A compressed-air filter-regulator, with a lubricator in front of it, hangs beside a valve actuator from a steel post. Design the arm between post and regulator.

Datum is the M6 bolt's axis on the post's flat outer face. The post reaches 31.5 mm forward and 18.5 mm back of it, and 13.5 mm above it. The regulator's axis must stand 56 mm out from the face and 42.5 mm back. There the filter bowl can drop the 26 mm it needs past the actuator's end.

The regulator has an upward neck of 33 mm diameter above a shoulder 35.8 mm across. The shoulder lies 11.5 mm below the bolt's axis. A 40 mm panel nut comes with it. The lubricator's sight dome, 19 mm across, stands 57 mm in front of the regulator's axis and must stay free from above.

The air unit weighs about 0.5 kg. The post is sized for a 100 N pull at the bolt; the arm carries the unit's weight. Hosed-down plant rooms, 3,000 a year.

The regulator wants a horizontal plate round its neck, and the post offers a vertical face. One bend in 2 mm DC01 sheet joins them; the blank is laser cut, and the part is painted.

The plate has a 33.4 mm hole. The neck passes up through it, and the panel nut clamps the plate on the shoulder, so the regulator needs no other fixing.

From the post the plate runs outward and back to the regulator's axis. Its front edge is cut at a slant, which leaves about 12 mm beside the lubricator's sight dome.

The upright is 27 mm wide and 19.5 mm high, with one 6.6 mm hole for the M6 bolt. The hole's edge is 4 mm above the bend, so the bolt's head sits on flat steel.

The unit's 5 N act 52 mm from the bend, where the plate is 27 mm wide: 5 × 52 / (27 × 2²/6) = 14 MPa. The arm is no handle, though. 100 N pressing down at the filter would give 290 MPa and could bend it for good.

The part in build123d (millimetres):

```python
"""Regulator bracket.

The origin is the middle of the air unit, not the bolt: x points to the post, y back, z up.
The bolt's axis meets the post's outer face at (56, -19.5, 37); the regulator's axis is at x 0, y 23.
"""

from math import radians, tan
from build123d import *

SHEET = 2
BEND_R = 2
POST_X = -74
POST_SLOT_Y = 6.5
AIR_X, AIR_Y = -130, 26
AIR_PITCH = 46
AIR_BOLT_Z = 37
CUT = Mode.SUBTRACT
FRONT, END = Plane.XZ, Plane.YZ  # their z points to -y and to +x


def figure(points):
    """A face through corners (u, v) or (u, v, radius)."""
    with BuildSketch() as s:
        with BuildLine():
            Polyline([p[:2] for p in points], close=True)
        make_face()
        for r in {p[2] for p in points if len(p) == 3}:
            fillet([s.vertices().sort_by_distance((*p[:2], 0))[0] for p in points if p[2:] == (r,)], r)
    face = s.face()
    return face if face.normal_at().Z > 0 else -face


def prism(shape, z0, z1, plane=Plane.XY, mode=Mode.ADD, draft=0):
    """Feature: a sketch extruded from z0 to z1, narrowing by the draft."""
    for face in shape.faces():
        solid = extrude(face if face.normal_at().Z > 0 else -face, abs(z1 - z0), taper=draft, mode=Mode.PRIVATE)
        add(plane.offset(z0).location * (solid if z1 > z0 else solid.mirror(Plane.XY)), mode=mode)


def rod(d, z0, z1, at=((0, 0),), plane=Plane.XY, mode=Mode.ADD, draft=0):
    """Feature: round bosses from z0 to z1, narrowing by the draft."""
    h = abs(z1 - z0)
    with Locations([plane.location * Pos(u, v, (z0 + z1) / 2) * Rot(0 if z1 > z0 else 180, 0, 0) for u, v in at]):
        if draft:
            Cone(d / 2, d / 2 - h * tan(radians(draft)), h, mode=mode)
        else:
            Cylinder(d / 2, h, mode=mode)


def hole(d, z0, z1, at=((0, 0),), plane=Plane.XY, draft=0):
    rod(d, z0, z1, at, plane, CUT, draft)


REGULATOR = (0, AIR_PITCH / 2)
HANGER_Z, HANGER_W, HANGER_TOP, AIR_BOLT_Y = 25.5, 27, 45, POST_SLOT_Y - AIR_Y
AIR_BRACKET_X = POST_X - AIR_X
BONNET_D = 33


def hanger_plate(end):
    """The regulator bracket's arm, which runs back and outward from the post"""
    y = REGULATOR[1]
    with BuildSketch() as s:
        add(figure([(end, -HANGER_W), (end, 0), (43, 0, 5), (0, y + 30, 19), (-30, y, 19), (25, -HANGER_W, 10)]))
        with Locations(REGULATOR):
            Circle(BONNET_D / 2 + 0.2, mode=CUT)
    return s.sketch


bend = AIR_BRACKET_X - SHEET - BEND_R
with BuildPart() as p:
    prism(hanger_plate(bend - 1), HANGER_Z, HANGER_Z + SHEET)
    prism(figure([(bend - 1, HANGER_Z), (AIR_BRACKET_X, HANGER_Z, SHEET + BEND_R), (AIR_BRACKET_X, HANGER_TOP), (AIR_BRACKET_X - SHEET, HANGER_TOP),
                  (AIR_BRACKET_X - SHEET, HANGER_Z + SHEET, BEND_R), (bend - 1, HANGER_Z + SHEET)]), 0, HANGER_W, FRONT)
    hole(6.6, bend, AIR_BRACKET_X, [(AIR_BOLT_Y, AIR_BOLT_Z)], END)

result = p.part
```
